This body links a robot's wrist-roll reducer to its wrist-bend joint and houses the gears between them. Origin: where the two axes cross; x forward along the roll axis, y along the bend axis.

- **x = −277:** Ø168 reducer output; twelve M10 screws on Ø146, reaching 22 mm in.
- **On x:** two Ø90 bearings with a spacer, from −277 to −200, fitted from behind. Their shaft's Ø79 bevel gear passes through to the crossing.
- **y = −52:** bend reducer, Ø90 spigot; nine M10 on Ø120, 32° apart, none towards the neck.
- **Far side, up to y = 65:** a Ø78 × 10 bearing and a Ø80 × 8 seal.
- **Hose fittings:** M6 threads at y = −100 and z = −132, near x = −255.

The hand swings 125° each way. It leaves radius 77 round y and 60.5 round the neck. Peak torque is 2,300 N m about either axis. The inside holds grease. 200 a year.

Two hollow cylinders crossing at right angles, with a flange and pads, suit a ductile-iron sand casting round one T-shaped core.

- **Neck:** Ø116 behind, narrowing to 100 mm across at the sides. It is cored to Ø87, nearly 4 mm clear of the gear. The side walls thin to 6.5 mm. There 2,300 N m about the bend axis gives about 23 MPa.
- **Rear:** a Ø194 flange with a 4 mm deep Ø168 register centres the reducer. One Ø90 bore takes both bearings. They sit between its shoulder at −200 and the reducer's face.
- **Head:** Ø148, so the hand passes with 3 mm to spare. The threads in its near face are 20 mm deep. Towards the neck they would break into the core.
- **Far side:** a Ø100 ring holds bearing and seal.

The body is milled from four sides and drilled in a jig, and the reducer's seat is ground. Cast pads carry the hose fittings. A mastering hole serves each joint, and an M10 port in the head takes grease.

The part in build123d (millimetres):

```python
"""Wrist body."""

import functools
import math
from build123d import *

FOREARM = 1280
PITCH = {3: 0.5, 4: 0.7, 5: 0.8, 6: 1, 8: 1.25, 10: 1.5, 12: 1.75, 16: 2, 20: 2.5, 30: 2}
BEARINGS = {"6003": (17, 35, 10), "6904": (20, 37, 9), "6805": (25, 37, 7), "6806": (30, 42, 7), "6810": (50, 65, 7), "6210": (50, 90, 20),
            "6812": (60, 78, 10), "6013": (65, 100, 18), "6915": (75, 105, 16), "6828": (140, 175, 18)}
EDGE = 0.5
PLUG = 10
STOCK = 4
DRAFT = math.tan(math.radians(1.5))
DATUM, DATUM_DEPTH = 6, 8  # a reamed hole on each side of every joint; a pin gauge lines the pair up for mastering


def polar(r, angle, about=(0, 0)):
    return about[0] + r * math.cos(math.radians(angle)), about[1] + r * math.sin(math.radians(angle))


def ring(pcd, count, start=0, about=(0, 0)):
    return [polar(pcd / 2, start + 360 * k / count, about) for k in range(count)]


def four(a, b, about=(0, 0)):
    return [(about[0] + i * a, about[1] + j * b) for i, j in ((1, 1), (-1, 1), (-1, -1), (1, -1))]


def oblong(a0, a1, b0, b1, r=0):
    return [(a0, b0, r), (a1, b0, r), (a1, b1, r), (a0, b1, r)]


J1_MOTOR_ANGLE = -95
ARM_BOLTS = [polar(95, 120 * k + a) for k in range(3) for a in (57, 79, 101, 123)]
REDUCERS = {
    "J1": dict(output=360, body=410, flange=470, length=150, face=-14, rim=(-54, -24), pcd=440, count=16, m=12, kg=85, nm=4000, ratio=35.6,
               hollow=[(92, -102), (131, 0)], bolts=ring(310, 12, J1_MOTOR_ANGLE)[1:], bolt=16, face_ring=(100, -150), port=-116),
    "Arm": dict(output=240, body=280, flange=325, length=130, face=-14, rim=(-78, -50), pcd=303, count=16, m=12, kg=55, nm=4900, ratio=219, o_ring=-88,
                hollow=[(57, -56), (30, 0)], bolts=ARM_BOLTS, bolt=16, thread=28, face_ring=(150, 0)),
    "J4": dict(output=168, body=190, flange=224, length=88, face=-5, rim=(-56, -41), pcd=207, count=12, m=8, kg=16, nm=1000, ratio=65, o_ring=-64,
               hollow=[(73, -24), (54, -16), (78, 0)], bolts=ring(146, 12, 15), bolt=10, face_ring=(110, 0), port=-32),
    "J5": dict(output=168, body=200, flange=244, length=58, face=-4, rim=(-58, -44), pcd=226, count=12, m=8, kg=13, nm=1000, ratio=65,
               hollow=[(41, 0)], bolts=[polar(60, 32 * k) for k in range(-4, 5)], bolt=10, face_ring=(138, 0)),
    "J6": dict(output=130, body=156, flange=192, length=52, face=-4, rim=(-16, -4), pcd=177, count=12, m=6, kg=8, nm=600, ratio=41, o_ring=-28,
               hollow=[(41, -6)], bolts=ring(102, 6, -11) + ring(102, 6, 11), bolt=8, thread=15)}
J4_FACE = 1003
J4_DATUM = (925, -262)
J5_DATUM = (35, 80)
NECK_R = 58
HEAD_R = 74
J5_FACE = -52
HEAD_FAR = 53
COLLAR_SCREWS = [(-258, -34), (-258, 34)]
KEEL_X, KEEL = -250, -132  # a hose clamp under the neck keeps the J4 loop above the gripper's sweep
NECK_BORE = (82, -184)
HEAD_BORE = (86, -24)
NECK_CORE = 87
HEAD_BOSS = (100, 65)
HEAD_BEARING = (46, 56)
HEAD_SEAL = (65, 80, 8)
CLAMPS = {"Trunk": (36, 32), "Arm": (30, 28), "Branch": (14, 12), "Hose": (28, 20), "Tray": (28, 16)}  # bore, height of its axis
ORIGIN = ((0, 0),)


def spot(axis, at, h):
    """The point that lies at h along an axis; at is (y, z), (x, z) or (x, y)."""
    return Vector({"x": (h, *at), "y": (at[0], h, at[1]), "z": (*at, h)}[axis])


def level(axis, h):
    return {"x": Plane.YZ.offset(h), "y": Plane.XZ.offset(-h), "z": Plane.XY.offset(h)}[axis]


def outline(corners, inset=0):
    """A closed line through corners (a, b, radius), moved inward by inset."""
    points = [Vector(c[:2]) for c in corners]
    hand = math.copysign(1, sum(p.cross(q).Z for p, q in zip(points, points[1:] + points[:1])))
    turns = []
    for k, corner in enumerate(corners):
        u, v = (points[k] - points[k - 1]).normalized(), (points[(k + 1) % len(points)] - points[k]).normalized()
        angle = math.atan2(u.cross(v).Z, u.dot(v)) * hand
        inward = Vector(0, 0, hand).cross((u + v).normalized())
        tip = points[k] + inward * (inset / math.cos(angle / 2))
        r = max(corner[2] - math.copysign(1, angle) * inset, 0.5) if len(corner) > 2 and corner[2] else 0
        leg = r * abs(math.tan(angle / 2))
        turns.append((tip - u * leg, tip + inward * math.copysign(r / math.cos(angle / 2) - r, angle), tip + v * leg, r))
    edges = []
    for k, (a, m, b, r) in enumerate(turns):
        edges += [Edge.make_line(turns[k - 1][2], a)] + ([Edge.make_three_point_arc(a, m, b)] if r else [])
    return Wire(edges)


def prism(corners, h0, h1, axis="z", mode=Mode.ADD):
    extrude(level(axis, h0) * Face(outline(corners)), abs(h1 - h0), dir=spot(axis, (0, 0), h1 - h0).normalized(), mode=mode)


def drafted(corners, h0, h1, axis="z", inset=0, edge=0, mode=Mode.ADD):
    """An extrusion that narrows from h0 to h1 by the draft; edge rounds its rim at h1."""
    solid = Solid.make_loft([level(axis, h0) * outline(corners, inset), level(axis, h1) * outline(corners, inset + abs(h1 - h0) * DRAFT)], ruled=True)
    add(solid.fillet(edge, solid.faces().sort_by(Axis((0, 0, 0), spot(axis, (0, 0), h1 - h0)))[-1].edges()) if edge else solid, mode=mode)


def turned(profile, axis="z", at=ORIGIN, mode=Mode.ADD):
    """A profile of (radius, h, corner radius) revolved at each place."""
    solid = Solid.revolve(Plane.XZ * Face(outline(profile)), 360, Axis.Z)
    across = {"x": (0, 0.28, 0.96), "y": (0.96, 0, 0.28), "z": (0.96, 0.28, 0)}[axis]
    add([Plane(spot(axis, p, 0), across, spot(axis, (0, 0), 1)) * solid for p in at], mode=mode)


def disc(d, h0, h1, axis="z", at=ORIGIN, mode=Mode.ADD):
    turned(oblong(0, d / 2, h0, h1), axis, at, mode)


def boss(d, h0, h1, axis="z", at=ORIGIN, edge=3, mode=Mode.ADD):
    """A drafted round boss or pocket, d across at its end h1."""
    turned([(0, h0), (d / 2 + abs(h1 - h0) * DRAFT, h0), (d / 2, h1, edge), (0, h1)], axis, at, mode)


def hole(d, h0, h1, axis="z", at=ORIGIN):
    disc(d, h0, h1, axis, at, Mode.SUBTRACT)


def seat(d, mouth, floor, axis="z", at=ORIGIN, lead=(EDGE, 45)):
    """An H7 bore with a lead-in of that length and angle at its mouth."""
    flare, start = lead[0] * math.tan(math.radians(lead[1])), mouth + math.copysign(lead[0], floor - mouth)
    turned([(0, mouth), (d / 2 + flare, mouth), (d / 2, start), (d / 2, floor), (0, floor)], axis, at, Mode.SUBTRACT)


def tapped(m, mouth, end, axis="z", at=ORIGIN):
    """Blind threads, with the core hole drilled three pitches further."""
    core, floor = (m - PITCH[m]) / 2, end + math.copysign(3 * PITCH[m], end - mouth)
    turned([(0, mouth), (m / 2, mouth), (m / 2, end), (core, end), (core, floor), (0, floor)], axis, at, Mode.SUBTRACT)


def datum(mouth, axis, at):
    """A mastering hole, from its mouth toward the piece's origin."""
    hole(DATUM, mouth, mouth - math.copysign(DATUM_DEPTH, mouth), axis, [at])


def milled(corners, h0, h1, axis="z"):
    prism(corners, h0, h1, axis, Mode.SUBTRACT)


def section(x, half, mid, top, bottom, above=2, below=2):
    """A link's outline across x; above, below: 2 is an ellipse, more is fuller."""
    edges = []
    for way, high, n in ((1, top - mid, above), (-1, mid - bottom, below)):
        rays = [(math.cos(k * math.pi / 16), math.sin(k * math.pi / 16)) for k in range(17)]
        reach = [(abs(c) ** n + abs(s) ** n) ** (-1 / n) for c, s in rays]
        points = [(x, way * half * c * r, mid + way * high * s * r) for (c, s), r in zip(rays, reach)]
        edges.append(Edge.make_spline([Vector(p) for p in points], [Vector(0, 0, w * way * high * math.pi / 16) for w in (1, -1)], parameters=list(range(17)), scale=False))
    return Wire(edges)


def clamp_holes(kind, at=(0, 0), heading=0):
    return [polar(CLAMPS[kind][0] / 2 + 7, heading + side, at) for side in (90, -90)]


WRIST_BACK = J4_FACE - FOREARM


@functools.cache
def wrist_body_body():
    with BuildPart() as p:
        turned([(0, WRIST_BACK - 8), (97, WRIST_BACK - 8), (97, -239, 3), (NECK_R + 1, -237, 8), (NECK_R + 0.5, -222), (0, -222)], "x")
        add(Solid.make_loft([section(x, w, 0, NECK_R, -NECK_R, n, n) for x, w, n in ((-230, NECK_R, 2), (-180, 57, 2), (-130, 51, 2.3), (-80, 50, 2.4), (-30, 50, 2.4))]))
        turned([(0, J5_FACE - STOCK), (HEAD_R - 1.5, J5_FACE - STOCK), (HEAD_R, 0), (HEAD_R - 1.5, HEAD_FAR, 4), (0, HEAD_FAR)], "y")
        boss(HEAD_BOSS[0], HEAD_FAR - 1, HEAD_BOSS[1] + STOCK, "y", edge=0)
        drafted(oblong(WRIST_BACK + 3, -243, -48, 48, 4), -60, -100 - STOCK, "y")
        for s in (1, -1):
            drafted(oblong(KEEL_X - 29, KEEL_X + 29, KEEL - STOCK, -50, 4), 0, s * 14, "y")
    return p.part


@functools.cache
def wrist_body_room():
    with BuildPart() as p:
        turned([(0, -100), (39, -100), (39, HEAD_BORE[1] - 3), (42, HEAD_BORE[1]), (41.5, 37, 3), (34, 37), (33, 100), (0, 100)], "y")
        narrow = NECK_BORE[0] / 2 - 3
        turned([(0, WRIST_BACK - 60), (narrow, WRIST_BACK - 60), (narrow, NECK_BORE[1] - 7), (NECK_CORE / 2, NECK_BORE[1], 3), (NECK_CORE / 2, -33, 3), (33, -22), (0, -22)], "x")
    return p.part


with BuildPart() as p:
    add(wrist_body_body())
    add(wrist_body_room(), mode=Mode.SUBTRACT)
    hole(220, WRIST_BACK - 4, WRIST_BACK - 12, "x")
    seat(REDUCERS["J4"]["output"], WRIST_BACK - 4, WRIST_BACK, "x")
    seat(BEARINGS["6210"][1], WRIST_BACK, -200, "x")
    hole(NECK_BORE[0], -200, NECK_BORE[1], "x")
    tapped(10, WRIST_BACK, WRIST_BACK + 24, "x", REDUCERS["J4"]["bolts"])
    hole(160, J5_FACE, J5_FACE - STOCK, "y")
    seat(90, J5_FACE, J5_FACE + 6, "y")
    hole(HEAD_BORE[0], J5_FACE, HEAD_BORE[1], "y")
    tapped(10, J5_FACE, J5_FACE + 20, "y", REDUCERS["J5"]["bolts"])
    hole(160, HEAD_BOSS[1], HEAD_BOSS[1] + STOCK, "y")
    seat(HEAD_SEAL[1], HEAD_BOSS[1], HEAD_BOSS[1] - HEAD_SEAL[2], "y")
    seat(BEARINGS["6812"][1], HEAD_BOSS[1] - HEAD_SEAL[2], HEAD_BEARING[0], "y")
    milled(oblong(WRIST_BACK - 4, -235, -58, 58), -100, -110, "y")
    tapped(6, -100, -88, "y", COLLAR_SCREWS)
    hole(PLUG, 35, HEAD_R, "x")
    milled(four(40, 30, (KEEL_X, 0)), KEEL, KEEL - 10)
    tapped(6, KEEL, KEEL + 13, at=clamp_holes("Tray", (KEEL_X, 0), 90))
    datum(97, "y", (J4_DATUM[1], 0))
    datum(HEAD_R, "z", (0, J5_DATUM[0]))

result = p.part
```
